What the wearer of a haptic device feels: the point that presses on and strokes the palm.

- Datum: a plane through the joints of the platform that carries it, z away from the skin.
- The platform's underside is at z = −3. It has a round recess 5.3 mm wide, up to z = −1.8, and an M1.6 screw on the axis that reaches down to z = −5.1.
- Joint sockets all round reach down to z = −3.7. They must stay 1 mm off the skin with the point pressed 6 mm deep, where the skin beside it stands up to 3 mm higher.
- 10 N straight in for a moment; 4.2 N as a short press away from the middle.
- Bare, damp skin; wiped between wearers.
- Must feel smooth and blunt. Ten a year.

Skin contact asks for a smooth surface that short contact with sweat doesn't rust, so I turn it from 316L stainless bar. A print's layer lines would be felt in every stroke. 303 is wrong for this skin: the sulphur that makes it cut cleanly also lets sweat draw nickel out of it, and repeated wear can give an allergic wearer a rash. 316L gives off far less nickel, though it is slower to cut and tap, which matters little at ten a year.

The length follows from the sockets: 3.7 mm down to their undersides, 6 mm of press, 3 mm of rising skin and 1 mm to spare make 13.7 mm. I put the pole at z = −14.

A ball of that whole depth would be heavy and wide, so the end is an 8 mm ball on a 5 mm stem, in one piece. From pole to stem top it is 12.2 mm. The stem sits 1.2 mm deep in the platform's recess, which holds it if a sideways rub overcomes the screw's grip.

The top is faced, drilled 1.25 mm and tapped M1.6 for 4 mm. The screw engages 3.3 mm of that, about two diameters. Ball and stem are turned and parted off together, and the ball is then held in soft jaws for the tapping.

The model, in CadQuery:

```python
"""Contact ball, turned from 316L for the skin's sake (not 303), drawn from its own centre, which stands at z = -10 from the plane of the platform's joints; the same way up."""

import math
import cadquery as cq

M16 = 1.6
LEAD_IN = 0.3
DRILL_SLOPE = math.tan(math.radians(59))  # a 118 degree point
UNDERSIDE = -3
TIP_D, TIP_Z = 8, -10
STEM_D = 5
STEM_SUNK = 1.2
TIP_DRILL, TIP_THREAD, TIP_DEPTH = 1.25, 4, 5
TIP_NECK, STEM_TOP = math.sqrt(TIP_D**2 - STEM_D**2) / 2, UNDERSIDE + STEM_SUNK - TIP_Z  # from the ball's centre

top = STEM_TOP
point = TIP_DRILL / 2 / DRILL_SLOPE
ball = (
    cq.Workplane("XZ")
    .moveTo(0, -TIP_D / 2)
    .threePointArc((TIP_D / 2, 0), (STEM_D / 2, TIP_NECK))
    .lineTo(STEM_D / 2, top - LEAD_IN)
    .lineTo(STEM_D / 2 - LEAD_IN, top)
    .lineTo(M16 / 2, top)
    .lineTo(M16 / 2, top - TIP_THREAD)
    .lineTo(TIP_DRILL / 2, top - TIP_THREAD)
    .lineTo(TIP_DRILL / 2, top - TIP_DEPTH)
    .lineTo(0, top - TIP_DEPTH - point)
    .close()
    .revolve(360, (0, 0, 0), (0, 1, 0))
)

result = ball
```
